A ducted thruster for an underwater vehicle needs a right-hand propeller that absorbs 1.4 N m at 2,700 rpm, with peaks of 2.8 N m, gives up to 150 N ahead and also works astern, in sandy salt water. Counting from the hub's pod-side end, the shaft tapers at 15 degrees a side from 9.98 mm to an 8.47 mm seat that runs to 21 mm, followed by an M8 thread to 42.5 mm for a nut on a 20 mm washer. A cross pin of 3 x 14 mm at 5 mm drives it. The pod's nose, 23 mm across, ends 1 mm behind the hub, and the duct's narrowest bore is 123.5 mm, from about 2 to 16 mm; a knock may shift it by 0.3 mm. Only 200 are wanted a year.

Sand and knocks call for metal, and 200 a year don't pay for a casting tool, so it is turned and milled from 316 bar, polished and balanced. Outside their root fillets the three blades span at most about 73 of their 120 degrees, so they don't overlap and cutters reach them from both ends. Fillets of 4 to 5 mm at the root suit those cutters.

At 120 mm across, the tips keep 1.75 mm from the duct. The pitch of 100 mm makes 4.5 m/s at full speed. Blade sections are thickest in the middle of the chord and alike on both faces, which serves astern running too. They go from 4 mm at the root to 1.6 mm at the tip. With 50 N on each blade, about 31 mm out from the hub, the root sees roughly 50 MPa.

The hub is 22.5 mm, to follow the nose, and 26 mm long. Its bore copies the shaft's taper, and a slot 3.2 mm wide and 7 mm deep drops over the pin.

CAD program (CadQuery, mm):

```python
"""Right-hand propeller. z is the shaft's axis and points away from the pod; the hub's pod-side end lies at z = 44."""

import math
import cadquery as cq

LAND_D = 9.98
TAPER = 15  # degrees a side, from LAND_D down to the hub's seat on the shaft: the hub bears on it
PROPELLER_D, BLADES, BLADE_Z = 120, 3, 55
PITCH = 100  # loads the motor fully at its rated speed
HUB_D, HUB_Z, HUB_END_Z = 22.5, 44, 70
HUB_BORE = 8.5
PIN_SLOT_L, PIN_SLOT_W, PIN_SLOT_DEPTH = 17.5, 3.2, 7
ROOT_T, TIP_T, EDGE_T = 4, 1.6, 0.6  # blade thickness
ROOT_FILLET, ROOT_MEETS, EDGE_FILLET = 5, 20, 4.2  # the root's fillet meets the hub at 20 degrees; large enough for the cutters
OUTLINE = [(10, -31, 42), (16, -33.5, 39), (25, -32.7, 34.8), (36, -29.8, 30.4), (48, -25.9, 26), (60, -21.8, 21.7)]


def taper_z(d):
    """Where the shaft's taper has come down to the diameter d."""
    return HUB_Z + (LAND_D - d) / 2 / math.tan(math.radians(TAPER))


HUB_INSIDE = [(LAND_D, HUB_Z), (HUB_BORE, taper_z(HUB_BORE)), (HUB_BORE, HUB_END_Z)]


def blade_faces(r, angle):
    """Heights of a right-hand blade's back and face: a true screw, thickest in the middle of its chord, with a fillet at the root."""
    span = min(max((r - HUB_D / 2) / (PROPELLER_D / 2 - HUB_D / 2), 0), 1)
    (_, lead_0, trail_0), (_, lead_1, trail_1) = OUTLINE[0], OUTLINE[-1]
    lead, trail = lead_0 + (lead_1 - lead_0) * span**2, trail_0 + (trail_1 - trail_0) * span
    chord = min(abs(2 * angle - lead - trail) / (trail - lead) / 1.3, 1)
    thick = EDGE_T + (ROOT_T + (TIP_T - ROOT_T) * span - EDGE_T) * math.cos(chord * math.pi / 2) ** 2
    inside = max(ROOT_FILLET * math.cos(math.radians(ROOT_MEETS)) - (r - HUB_D / 2), 0)
    half = (thick / 2 + ROOT_FILLET - math.sqrt(ROOT_FILLET**2 - inside**2)) * math.hypot(1, PITCH / (2 * math.pi * r))
    middle = BLADE_Z + PITCH * angle / 360
    return middle - half, middle + half


def blade_section(angle):
    """The blade cut by a plane through the shaft, from inside the hub to beyond the tip."""
    root, tip = HUB_D / 2 - 0.2, PROPELLER_D / 2 + 1
    radii = [root + (tip - root) * (k / 20) ** 2.2 for k in range(21)]  # closest in the fillet
    back, face = ([(r, blade_faces(r, angle)[side]) for r in radii] for side in (0, 1))
    c, s = math.cos(math.radians(angle)), math.sin(math.radians(angle))
    return (
        cq.Workplane(cq.Plane(origin=(0, 0, 0), xDir=(c, s, 0), normal=(s, -c, 0)))
        .spline(back)
        .lineTo(*face[-1])
        .spline(face[::-1])
        .close()
        .val()
    )


def filleted_edge(points, side):
    """Points along a blade's edge from its fillet to the tip, then the fillet's middle and its end on the hub."""
    edge = cq.Edge.makeSpline([cq.Vector(x, y, 0) for x, y in points])

    def fillet_centre(s):
        along = edge.tangentAt(s)
        return edge.positionAt(s) + cq.Vector(-along.y, along.x, 0) * (side * EDGE_FILLET)

    low, high = 0.0, 1.0
    for _ in range(50):
        s = (low + high) / 2
        if fillet_centre(s).Length < HUB_D / 2 + EDGE_FILLET:
            low = s
        else:
            high = s

    centre = fillet_centre(low)
    on_hub = centre * (HUB_D / 2 / centre.Length)
    middle = centre + ((edge.positionAt(low) + on_hub) * 0.5 - centre).normalized() * EDGE_FILLET
    curve = [edge.positionAt(low + (1 - low) * k / 40) for k in range(41)]
    return [(p.x, p.y) for p in curve], (middle.x, middle.y), (on_hub.x, on_hub.y)


def blade_outline():
    """One blade and the hub, seen along the shaft."""
    at = lambda r, angle: (r * math.cos(math.radians(angle)), r * math.sin(math.radians(angle)))
    lead, lead_fillet, lead_hub = filleted_edge([at(r, a) for r, a, _ in OUTLINE], -1)
    trail, trail_fillet, trail_hub = filleted_edge([at(r, a) for r, _, a in OUTLINE], 1)
    return (
        cq.Workplane("XY", origin=(0, 0, HUB_Z))
        .spline(lead)
        .threePointArc((PROPELLER_D / 2, 0), trail[-1])
        .spline(trail[::-1])
        .threePointArc(trail_fillet, trail_hub)
        .threePointArc((-HUB_D / 2, 0), lead_hub)
        .threePointArc(lead_fillet, lead[0])
        .close()
    )


def make_right_hand_propeller():
    loft = cq.Solid.makeLoft([blade_section(angle) for angle in range(-55, 61, 5)])
    blade = cq.Workplane(obj=loft).intersect(blade_outline().extrude(HUB_END_Z - HUB_Z), clean=False)

    propeller = cq.Workplane("XY", origin=(0, 0, HUB_Z)).circle(HUB_D / 2).extrude(HUB_END_Z - HUB_Z)
    for k in range(BLADES):
        propeller = propeller.union(blade.rotate((0, 0, 0), (0, 0, 1), 360 / BLADES * k), clean=False)

    bore = (
        cq.Workplane("XZ")
        .polyline([(d / 2, z) for d, z in [(0, HUB_Z), *HUB_INSIDE, (0, HUB_END_Z)]])
        .close()
        .revolve(360, (0, 0, 0), (0, 1, 0))
    )
    pin_slot = cq.Workplane("XY", origin=(0, 0, HUB_Z)).slot2D(PIN_SLOT_L, PIN_SLOT_W).extrude(PIN_SLOT_DEPTH)
    return propeller.cut(bore, clean=False).cut(pin_slot, clean=False)


result = make_right_hand_propeller()
```
